Pallets on a load deck are held by straps that hook into lugs at the deck's ends. Datum: the deck's top, at the outer face of its end plate; mm.

- The end plate is upright and flat up to 9 below the deck's top, where it bends inward. It has two M8 bolts for each lug, one above the other, 28 and 53 below the top. Room below ends at the plate's slope, 75 down.
- The strap's hook needs a 14 hole about 65 above the deck.
- A strap pulls with up to 2 kN, upward at 45 degrees and in over the load.
- The pallet stands 5 from the end plate's face and is lowered in by forklift, so it must not catch on the lug.
- People's hands and straps touch it; rain and knocks.
- 120 a year.

The strap's inward part, 1.41 kN, bends the lug where it leaves the flat of the end plate, 75 mm below the hole. With the upward part that makes about 112 N m. A strip of 50 x 8 mm has a section modulus of 533 mm³, so the stress is 210 MPa, and S355 leaves a factor of 1.7. At 6 mm it would reach 370 MPa and yield.

Above the deck the lug leans outward by 4 degrees. At the hole that adds 4.5 mm to the pallet's 5 mm of room, and helps to lead it in. The bend has an inside radius of 10, gentle for 8 mm plate.

The top is a half circle round the hole, with 15 mm of metal above it and no corner to catch a strap or a hand. The foot ends 66 below the deck, past both 9 mm bolt holes.

It is laser-cut, bent once, tumbled to break its edges, and powder-coated.

The part in FreeCAD (millimetres):

```python
"""Tall lug. Stands on the end plate's outer face, x = 0, and leans away from the deck above its top, z = 0. It takes a strap's 2 kN at 45 degrees."""

import math
import FreeCAD as App
import Part
from FreeCAD import Vector

CLEAR = {3: 3.4, 4: 4.5, 5: 5.5, 6: 6.6, 8: 9, 10: 11, 12: 13.5}  # clearance holes, ISO 273 medium
DECK_H = 95
TOP_T = 3
LUG_W = 50
LUG_T = 8
LUG_LOW = 32
LUG_EYE = 14
LUG_EYE_UP = 64
LUG_LEAN = 4
LUG_BOLTS = (45, 70)
BEND_R = 10

TOP_UP = DECK_H + TOP_T

lean, reach = math.radians(LUG_LEAN), LUG_EYE_UP + LUG_W / 2 - 3
low = LUG_LOW - TOP_UP

# The leaning face: its foot, the way up along it and the way into the metal
foot = Vector(LUG_T, 0, 2)
up = Vector(math.sin(lean), 0, math.cos(lean))
back = Vector(-math.cos(lean), 0, math.sin(lean))
head = foot + up * (reach - LUG_W / 2)

# Section of the folded sheet, up to the centre of the round head
bend = Vector(LUG_T + BEND_R, 0, 2 - BEND_R * math.tan(lean / 2))
middle = Vector(-math.cos(lean / 2), 0, math.sin(lean / 2))
inner = [bend + way * BEND_R for way in (Vector(-1, 0, 0), middle, back)]
outer = [bend + way * (BEND_R + LUG_T) for way in (Vector(-1, 0, 0), middle, back)]
section = Part.Wire([
    Part.LineSegment(Vector(0, 0, low), Vector(LUG_T, 0, low)).toShape(),
    Part.LineSegment(Vector(LUG_T, 0, low), inner[0]).toShape(),
    Part.Arc(*inner).toShape(),
    Part.LineSegment(inner[2], head).toShape(),
    Part.LineSegment(head, head + back * LUG_T).toShape(),
    Part.LineSegment(head + back * LUG_T, outer[2]).toShape(),
    Part.Arc(outer[2], outer[1], outer[0]).toShape(),
    Part.LineSegment(outer[0], Vector(0, 0, low)).toShape(),
])
lug = Part.Face(section).extrude(Vector(0, LUG_W, 0))
lug.translate(Vector(0, -LUG_W / 2, 0))

# Rounded bottom corners
corners = [
    e for e in lug.Edges
    if abs(e.CenterOfMass.z - low) < 0.01 and abs(abs(e.CenterOfMass.y) - LUG_W / 2) < 0.01
]
lug = lug.makeFillet(4, corners)

# Round head
side = Vector(0, LUG_W / 2, 0)
half_round = Part.Wire([
    Part.Arc(head - side, head + up * (LUG_W / 2), head + side).toShape(),
    Part.LineSegment(head + side, head - side).toShape(),
])
lug = lug.fuse(Part.Face(half_round).extrude(back * LUG_T)).removeSplitter()

# Eye and bolt holes
lug = lug.cut(Part.makeCylinder(LUG_EYE / 2, LUG_T, foot + up * LUG_EYE_UP, back))
for z in LUG_BOLTS:
    lug = lug.cut(Part.makeCylinder(CLEAR[8] / 2, LUG_T, Vector(0, 0, z - TOP_UP), Vector(1, 0, 0)))

result = lug
Part.show(result)
```
